The swing brake of a prosthetic knee is set by an M5 × 70 socket screw that runs through the hollow knee axle. At the head's end, this part passes the screw's pull to two disc springs. All distances are from the knee's middle plane.

- The screw's head is 8.5 mm across and 5 mm high. Its underside must sit at 34.3 mm, so that the thread reaches its nut on the far side.
- Disc springs: 20 mm outside, 10.2 mm inside. They lie in a 20.4 mm bore and need a flat face at 32 mm.
- The cheek's round boss, 24 mm across, ends at 34.4 mm. At the hardest setting the part should land on it after 0.6 mm.
- The axle ends at 28 mm, with a centring bore 10.2 mm wide and 3.5 mm deep.
- Pull: 150 N at the usual setting.
- Trousers slide over it; sea water reaches it. 1,500 a year.

The head has to sit low, and that sets the section. In a flat cap that starts at 35 mm, a counterbore down to 34.3 mm would leave a wall of only 0.5 mm between cap and spigot. So I add a hub, 20 mm across and 3 mm high, on the inside. It presses the springs at 32 mm and leaves 2.3 mm of steel under the head.

A 10 mm spigot centres the springs and enters the axle's bore by 2.5 mm, with 1 mm free at its end, so it never bottoms before the rim lands. The rim is 23.5 mm across, with its back at 35 mm, which gives the 0.6 mm of travel.

The outside slopes from a 1.5 mm rim to a 16 mm face at 39 mm, so cloth slides off it, and the head stands out by only 0.3 mm. Everything is round about one axis, so it is turned, in 316 for the salt water.

CAD program (build123d, mm):

```python
"""Plain cap."""

from build123d import *

EDGE = 0.4
CAP_HUB_H = 3
KNEE_AXLE_BORE = 5.5
CAP_D, CAP_FACE_D, CAP_Y, CAP_RIM = 23.5, 16, (35, 39), 1.5
CAP_SPIGOT_D = 10
CAP_SPIGOT_Y = 25.5
FRICTION_HEAD_Y = 34.3
FRICTION_HEAD_SEAT_D = 9
DISC = (20, 10.2, 0.5)  # DIN 2093 C 20, cone 0.65 when free, four in series, two at each end of the screw; set 0.2 flatter they press with 150 N and brake with 0.7 N m; this cap and the tapped one at the far end, which is the screw's nut, land at 1.1 N m


def upward(z):
    return Plane.XY.offset(z)


def outline(*corners):
    """A polygon; a third number rounds that corner."""
    area = sum(a[0] * b[1] - b[0] * a[1] for a, b in zip(corners, corners[1:] + corners[:1]))
    with BuildSketch() as sketch:
        Polygon(*[c[:2] for c in (corners if area > 0 else corners[::-1])], align=None)
        for c in corners:
            if len(c) > 2:
                fillet(sketch.vertices().sort_by_distance((c[0], c[1], 0))[0], c[2])
    return sketch.sketch


def half_section(*profile):
    """A profile in (radius, height), to be revolved about z."""
    return (Plane.XZ * outline(*profile)).face()


def cap_section():
    r, spigot, (back, face) = CAP_D / 2, CAP_SPIGOT_D / 2, CAP_Y
    return half_section((0, face), (CAP_FACE_D / 2, face), (r, back + CAP_RIM), (r, back), (spigot, back), (spigot, CAP_SPIGOT_Y + EDGE), (spigot - EDGE, CAP_SPIGOT_Y), (0, CAP_SPIGOT_Y))


with BuildPart() as cap:
    revolve(cap_section(), Axis.Z)
    with BuildSketch(upward(CAP_Y[0])):
        Circle(DISC[0] / 2)
    extrude(amount=-CAP_HUB_H)
    with Locations(upward(CAP_Y[1])):
        CounterBoreHole(KNEE_AXLE_BORE / 2, FRICTION_HEAD_SEAT_D / 2, CAP_Y[1] - FRICTION_HEAD_Y)

result = cap.part
```
